We need the floor of the cable room in a robot's foot. About a metre of cable bundle lies over it in a loose loop and shifts as the robot turns; the load is a few kilograms.

Datum: the foot's centre, at floor level. The room is open below, about 385 mm square with 78 mm corner radii. Around it is a flat seat, 9 mm above the floor, in a recess 420 mm square with 95 mm corner radii. The seat has eight M5 threads, at (±201, ±100) and (±100, ±201). Their screw heads are 5 mm high, and nothing may touch the floor.

The hall is indoors, but floors get wet at cleaning. The part comes off from below before the robot is bolted down. 1,500 a year.

The 9 mm recess sets the thickness. With 5 mm screw heads, a 3 mm sheet leaves 1 mm above the floor, and 4 mm would leave none. A few kilograms of cable need no ribs, so the part stays flat and is laser-cut from DC01 steel. Zinc plating protects it from the wet floor.

The outline is 418 mm square with 94 mm corner radii, 1 mm inside the recess all round. It covers the opening and rests on the seat by about 16 mm. Eight 5.5 mm holes match the M5 threads. Their centres lie 8 mm from the edge, which leaves 5.25 mm of metal outside each hole. There are no other openings, so the loop has a closed, smooth floor to slide on.

The model, in build123d:

```python
"""Harness tray. Z = 0 is the face that meets the seat, 9 mm above the floor, and Z points down."""

import math
from collections import namedtuple
from build123d import *

LID = 3
CLEARANCE = {3: 3.4, 4: 4.5, 5: 5.5, 6: 6.6, 8: 9, 10: 11, 12: 13.5, 16: 17.5}


def grid(us, vs):
    return [(u, v) for u in us for v in vs]


def oblong(u0, u1, v0, v1, r):
    """An outline is its corners, counter-clockwise, each with a radius."""
    return [(u0, v0, r), (u1, v0, r), (u1, v1, r), (u0, v1, r)]


TRAY = oblong(-209, 209, -209, 209, 94)
TRAY_SCREWS = grid((-201, 201), (-100, 100)) + grid((-100, 100), (-201, 201))


class Side(namedtuple("Side", "origin u v out")):
    """A face of a piece: places on it are (u, v), and heights count outward."""

    def plane(self, u=0, v=0, high=0):
        return Plane(self.origin + self.u * u + self.v * v + self.out * high, self.u, self.out)

    def raised(self, high):
        return self._replace(origin=self.origin + self.out * high)

    def about(self, u, v):
        return self._replace(origin=self.plane(u, v).origin)

    def places(self, points, high=0):
        return [self.plane(u, v, high).location for u, v in points]


def side(way, at=0):
    """The face square to an axis; u and v are the other two coordinates in their order."""
    axes = {"X": Vector(1, 0, 0), "Y": Vector(0, 1, 0), "Z": Vector(0, 0, 1)}
    axis = axes.pop(way[1])
    return Side(axis * at, *axes.values(), axis * (1 if way[0] == "+" else -1))


def corners(outline):
    """Each corner with the ways into and out of it and the angle that it turns."""
    points = [Vector(p[0], p[1]) for p in outline]
    for k, p in enumerate(points):
        a, b = (p - points[k - 1]).normalized(), (points[(k + 1) % len(points)] - p).normalized()
        yield p, a, b, math.atan2(a.cross(b).Z, a.dot(b))


def inset(outline, by, least=2):
    moved = []
    for (p, a, b, turn), (_, _, r) in zip(corners(outline), outline):
        q = p + Vector(-a.Y - b.Y, a.X + b.X) * (by / (1 + a.dot(b)))
        moved.append((q.X, q.Y, r and max(r - by * math.copysign(1, turn), least)))
    return moved


def arcs(outline):
    """Start, end and radius of each corner's arc; the radius is negative where it turns clockwise."""
    return [(p - a * (r * math.tan(abs(turn) / 2)), p + b * (r * math.tan(abs(turn) / 2)), math.copysign(r, turn))
            for (p, a, b, turn), (_, _, r) in zip(corners(outline), outline)]


def sketch(on, outline, high=0):
    if on.u.cross(on.v).dot(on.out) < 0:
        outline = [(u, -v, r) for u, v, r in reversed(outline)]
    rounds = arcs(outline)
    edges = [Edge.make_line(rounds[k - 1][1], start) for k, (start, _, _) in enumerate(rounds)]
    edges += [Edge.make_tangent_arc(start, line % 1, end) for line, (start, end, r) in zip(edges, rounds) if r]
    with BuildSketch(on.plane(high=high)) as drawn:
        add(Face(Wire(edges)), clean=False)
    return drawn.sketch


def pad(on, outline, high, draft=0, mode=Mode.ADD):
    """An outline raised from a face, with draft."""
    if draft:
        loft([sketch(on, outline), sketch(on, inset(outline, abs(high) * math.tan(math.radians(draft))), high)], ruled=True, mode=mode)
    else:
        extrude(sketch(on, outline), high, dir=on.out, mode=mode)


TOP = side("+Z")
outline = TRAY
thick = LID
holes = [(TRAY_SCREWS, CLEARANCE[5])]
windows = ()

with BuildPart() as plate:
    pad(TOP, outline, thick)
    for points, d in holes:
        with Locations(*points):
            Hole(d / 2)
    for window in windows:
        pad(TOP, window, thick, mode=Mode.SUBTRACT)

result = plate.part
```
